A drone's arm hinges downward for transport, and this lever keeps it up on the ground. It turns on a 5 mm pin in a groove 10.2 mm wide, whose floor lies 10 mm below the pin's axis. It must hold a second 5 mm pin on the arm, 90 mm ahead at the same height, in a slot 11 mm wide. The resting arm pulls that pin away with 150 N; in flight the pull vanishes. A spring, 7 mm across and 18 mm long as fitted, stands 9 mm behind the pivot with its foot 12.5 mm below the axis, and pushes up with 73 N. A gloved finger opens the lever, and a raised arm must catch by itself. Wet, gritty use; 800 a year.

The lever is a hook with a finger plate, milled from 6061-T6, tumbled for the hand and anodised.

Its section is a T: a web 10 mm wide runs in the groove, and a 3 mm flange on top gives stiffness and a place for the finger. Over the hook 7.4 mm of height remains, and the 150 N pull, acting 7 mm below that section's middle, makes only about 11 MPa.

The hook is a 6 mm slot for the 5 mm pin. The extra width lies mostly on the idle side, so the hook can swing off without slack under load.

The nose reaches 126 mm from the pivot. The spring's 73 N × 9 mm = 0.66 N m then takes 5.2 N to start lifting, with the arm's weight off the hook. A ramp under the nose rides over the pin when the arm comes up. The tail meets the groove's floor after about 12 degrees.

The spring's pocket is slightly long, to follow the swing, and a second pocket lightens the web.

The part in CadQuery (millimetres):

```python
"""Latch lever. A hook on a T section, about its pivot; the ramp at its nose lets the arm snap in."""

import math
import cadquery as cq

LATCH_PIN_D = 5
PIN_PLAY = 0.04
LATCH_Z = 34
LATCH_X = -8
CATCH_X = 82
WEB_W = 10
WEB_HALF = 7
LEVER_T = 3
LEVER_HALF = 15
LEVER_TAIL = 15
LEVER_L = 126
HOOK_W = 6
HOOK_PLAY = 0.15
LEVER_POCKET = (11, 79, 6, 11)  # from, to, width, depth
SPRING_ARM = 9
SPRING_L = 18
SPRING_Z, SPRING_SEAT, SPRING_SWING = 21.5, 7.5, 1.2  # the lever's pocket is longer by the swing of its mouth

HOOK_SHIFT = (HOOK_W - LATCH_PIN_D) / 2 - HOOK_PLAY
HOOK_AT = (CATCH_X - LATCH_X - HOOK_SHIFT, -math.sqrt(((HOOK_W - LATCH_PIN_D + PIN_PLAY) / 2) ** 2 - HOOK_SHIFT ** 2))  # the round end of the hook rests on the pin

hook, (start, end, width, depth) = CATCH_X - LATCH_X, LEVER_POCKET

web = (
    cq.Workplane("XZ", origin=(0, WEB_W / 2, 0))
    .polyline([(-LEVER_TAIL, -WEB_HALF), (hook + 9, -WEB_HALF), (LEVER_L - 6, WEB_HALF - 1), (LEVER_L - 6, WEB_HALF), (-LEVER_TAIL, WEB_HALF)])
    .close()
    .extrude(WEB_W)
    .edges("|Y")
    .edges(cq.selectors.NearestToPointSelector((hook + 9, 0, -WEB_HALF)))
    .fillet(3)
)
hook_slot = (
    cq.Workplane("XZ")
    .center(HOOK_AT[0], HOOK_AT[1] - WEB_HALF)
    .slot2D(2 * WEB_HALF + HOOK_W, HOOK_W, 90)
    .extrude(WEB_W, both=True)
)
pivot = cq.Workplane("XZ").circle(LATCH_PIN_D / 2).extrude(WEB_W, both=True)

edge = [(-LEVER_TAIL, LEVER_HALF), (26, LEVER_HALF), (46, 10), (LEVER_L, 10)]
plate = (
    cq.Workplane("XY", origin=(0, 0, WEB_HALF))
    .polyline([*edge, *[(x, -y) for x, y in reversed(edge)]])
    .close()
    .extrude(LEVER_T)
    .edges("|Z and (not <X) and (not >X)")
    .fillet(20)
    .edges("|Z and <X")
    .fillet(8)
    .edges("|Z and >X")
    .fillet(5)
    .faces(">Z")
    .edges()
    .chamfer(1)
)

spring_pocket = (
    cq.Workplane("XY", origin=(0, 0, -WEB_HALF))
    .center(-SPRING_ARM - SPRING_SWING / 2, 0)
    .slot2D(SPRING_SWING + SPRING_SEAT, SPRING_SEAT)
    .extrude(SPRING_Z + SPRING_L - LATCH_Z + WEB_HALF)
)
lever_pocket = (
    cq.Workplane("XY", origin=(0, 0, -WEB_HALF))
    .center((start + end) / 2, 0)
    .slot2D(end - start, width)
    .extrude(depth)
)

result = web.cut(hook_slot).cut(pivot).union(plate).cut(spring_pocket).cut(lever_pocket)
```
